Fitters reach the cables in a robot's hollow lower arm through a hatch, and the part that closes it also carries a cable clamp inside the arm. With the centre of the hatch's machined pad as datum, the pad measures 190 mm along the arm and 130 mm across, with an opening of 144 × 84 mm. Four M6 threads, 11 mm deep, lie at ±84 mm along and ±54 mm across. The clamp's post, 16 mm in diameter with an M8 thread in its end, meets the inside of the part 6 mm off centre across the arm, and the clamp hangs 56 mm below with nine light cables and hoses. The arm swings at up to 140°/s in a dusty hall. The yearly need is 400.

A flat plate can do both jobs: close the hatch and give the clamp a seat. When it is unscrewed, the clamp comes loose with it.

I use 3 mm S235, laser-cut, tumbled to take off the sharp edges, and painted. The plate matches the pad at 190 × 130 mm, with corners of 16 mm radius. It overlaps the opening by 23 mm on every side, which leaves a broad flat joint.

Four 6.6 mm holes at ±84 and ±54 mm take the M6 screws. A 9 mm hole, 6 mm off centre across the arm, takes the clamp's M8 screw from outside. The post is pulled flat against the inner face, so the plate needs no welded nut or bracket.

The part in FreeCAD (millimetres):

```python
"""Arm cover."""

import FreeCAD as App
import Part
from FreeCAD import Vector

CLEARANCE = {3: 3.4, 4: 4.5, 5: 5.5, 6: 6.6, 8: 9, 10: 11, 12: 13.5, 16: 17.5, 20: 22}


def corners(w, h):
    return [(u * w / 2, v * h / 2) for u, v in ((1, 1), (-1, 1), (-1, -1), (1, -1))]


ARM_HATCH_X, ARM_HATCH_Z, ARM_HATCH = 620, 41, (190, 130)
COVER_THICK = 3
ARM_CLAMP = (ARM_HATCH_X, 6, ARM_HATCH_Z)


def hatch_screws(size):
    return corners(size[0] - 22, size[1] - 22)


def sheet(size, r, thick, holes=()):
    """A flat blank with holes [(places, d)]."""
    blank = Part.makeBox(size[0], size[1], thick, Vector(-size[0] / 2, -size[1] / 2, 0))
    upright = [e for e in blank.Edges if e.BoundBox.ZLength > thick / 2]
    blank = blank.makeFillet(r, upright)
    drills = [Part.makeCylinder(d / 2, thick + 2, Vector(x, y, -1)) for places, d in holes for x, y in places]
    return blank.cut(drills)


def cover(size, r, *holes):
    return sheet(size, r, COVER_THICK, [(hatch_screws(size), CLEARANCE[6]), *holes])


result = cover(ARM_HATCH, 16, ([(0, ARM_CLAMP[1])], CLEARANCE[8]))
Part.show(result)
```
